Cool five TO-247 power devices that stand in a row on a circuit board. Heights are from the board's top, depths from the plane that the devices press on, through a 0.25 mm pad.

The device screws are M3, 32 apart, at height 21.55. Live leads enter the board 2.65 in front of the plane, with solder pads about 3.3 across. The sink is earthed and must stay 5 from those pads.

Board screws, M4, come up from below at 9 behind the plane, 48 to either side of the middle. A wall at one end holds the sink by two M4 screws, 4.5 behind the plane at heights 30 and 95. An M4 temperature sensor goes in the other end.

Room: 56 behind the plane, 114 high, 170 long. Worst heat is 168 W, in air at about 3.5 m/s along the row. Left- and right-hand places share one part. We need 8,000 a year.

At 8,000 a year an extrusion die pays, and air along the row suits a constant section. The part is 6063-T6, sawn to 160, then drilled and tapped.

Fourteen fins stand 45 beyond a 9 mm base, at a pitch of 8.1. They taper from 2.6 to 1.4 for the die. Their faces total 14 × 2 × 0.045 × 0.16 = 0.20 m². At about 25 W/m²K, 168 W gives a rise of 34 K, to be tested.

The base is 9 thick so that M4 threads in its ends keep 2.5 of metal either side. Both ends are drilled alike, so the part turns round for the other hand.

At the board a rebate, 4 deep and 6 high, sets the foot back to 5 from the solder pads. The foot is thickened to take the board screws, with 10 mm of thread. The device holes come out between two fins, so a tap can run through.

The part in FreeCAD (millimetres):

```python
"""Heat sink."""

import FreeCAD as App
import Part
from FreeCAD import Vector

SINK_L, SINK_W, SINK_BASE, FINS, FIN_PITCH, FIN_ROOT, FIN_TIP = 160, 54, 9, 14, 8.1, 2.6, 1.4
SINK_SCREWS = (-48, 48)
SINK_THREAD = 10
TAP_ROOM = 2
SINK_REBATE, SINK_FOOT, SINK_END_Z = (4, 6), 10, (30, 95)  # the rebate keeps the foot 5 from the live solder pads
SINK_FOOT_X = -SINK_REBATE[0] - SINK_FOOT / 2
DEVICE_Y = range(-64, 65, 32)
DEVICE_Z = FIN_ROOT / 2 + 2.5 * FIN_PITCH


def sink_section():
    """A comb of tapered fins; the face that carries the semiconductors is at x = 0."""
    comb, foot = [], SINK_FOOT_X - SINK_FOOT / 2
    for i in range(FINS):
        under, over = (foot if k < 2 else -SINK_BASE for k in (i - 1, i))  # the foot is two fins high
        fin = [(under, 0), (-SINK_W, (FIN_ROOT - FIN_TIP) / 2), (-SINK_W, (FIN_ROOT + FIN_TIP) / 2), (over, FIN_ROOT)]
        comb += [(x, z + i * FIN_PITCH) for x, z in fin]
    return [(0, SINK_REBATE[1]), (-SINK_REBATE[0], SINK_REBATE[1]), (-SINK_REBATE[0], 0), *comb, (0, comb[-1][1])]


def tapped(body, at, way):
    """Blind M4 holes from the points at, in the direction way."""
    for d, depth in ((4, SINK_THREAD), (3.3, SINK_THREAD + TAP_ROOM)):
        for point in at:
            body = body.cut(Part.makeCylinder(d / 2, depth, point, way))
    return body


points = [Vector(x, -SINK_L / 2, z) for x, z in sink_section()]
sink = Part.Face(Part.makePolygon(points + points[:1])).extrude(Vector(0, SINK_L, 0))
sink = tapped(sink, [Vector(SINK_FOOT_X, y, 0) for y in SINK_SCREWS], Vector(0, 0, 1))
for s in (-1, 1):
    sink = tapped(sink, [Vector(-SINK_BASE / 2, s * SINK_L / 2, z) for z in SINK_END_Z], Vector(0, -s, 0))
for y in DEVICE_Y:
    sink = sink.cut(Part.makeCylinder(3 / 2, SINK_BASE, Vector(0, y, DEVICE_Z), Vector(-1, 0, 0)))

result = sink
Part.show(result)
```
